We need a lashing point for a 31 kg unit on wheels that travels in a van. It stands on the edge of a 4 mm steel plate, which has two 5.5 holes 96 mm apart, open from below. A 50 mm webbing strap must pass through and lie flat.

Take the whole unit at 1 g sideways on this one point: 310 N at its top, in any direction. Straps and hooks will rub on it for years, and it gets wiped with disinfectant.

Straps would soon wear through a coating, so this is bare 304 rod, 10 mm thick, with two bends. The centre line rises 35 above the plate and spans the 96 between the holes. With bends of radius 20, the top has 56 mm of straight rod for the 50 mm strap, and 30 mm of height under it.

Each foot is tapped M5, 10 deep, so screws from below hold it and nothing shows above. The pilot hole ends 12.4 up, inside the 15 mm of straight leg, so the bend stays solid.

A sideways pull of 310 N at 35 mm gives each leg 5.4 N m. At the drilled foot the section modulus is 92 mm³, so the stress is 59 MPa, well under the yield of 304.

CAD program (build123d, mm):

```python
"""Hoop."""

from build123d import *

X, Y, Z = Vector(1, 0, 0), Vector(0, 1, 0), Vector(0, 0, 1)
PITCH = {2: 0.4, 3: 0.5, 4: 0.7, 5: 0.8, 6: 1, 8: 1.25, 10: 1.5}
RUN_OUT = 3
HOOP_D = 10
HOOP_H = 35
HOOP_R = 20
HOOP_TAP = 10
HOOP_SPAN = 96


def at(origin, z=Z, x=None):
    """The place whose own z and x point the given ways."""
    z = Vector(z)
    return Location(Plane(origin=origin, z_dir=z, x_dir=x or (Y if abs(z.X) > 0.9 else X)))


def turned(*outline):
    """A solid of revolution about z from its (radius, z) corners."""
    with BuildPart() as solid:
        with BuildSketch(Plane.XZ):
            Polygon(*outline, align=None)
        revolve(axis=Axis.Z)
    return solid.part


def tapped(d, depth):
    """A blind thread and its pilot hole, down from z = 0."""
    core, floor = (d - PITCH[d]) / 2, -depth - RUN_OUT * PITCH[d]
    return turned((0, 0), (d / 2, 0), (d / 2, -depth), (core, -depth), (core, floor), (0, floor))


HOOP_FEET = [at((0, y, 0), -Z) for y in (0, HOOP_SPAN)]

with BuildPart() as hoop:
    with BuildLine() as path:
        FilletPolyline((0, 0, 0), (0, 0, HOOP_H), (0, HOOP_SPAN, HOOP_H), (0, HOOP_SPAN, 0), radius=HOOP_R)
    with BuildSketch():
        Circle(HOOP_D / 2)
    sweep(path=path.line)
    with Locations(*HOOP_FEET):
        add(tapped(5, HOOP_TAP), mode=Mode.SUBTRACT)

result = hoop.part
```
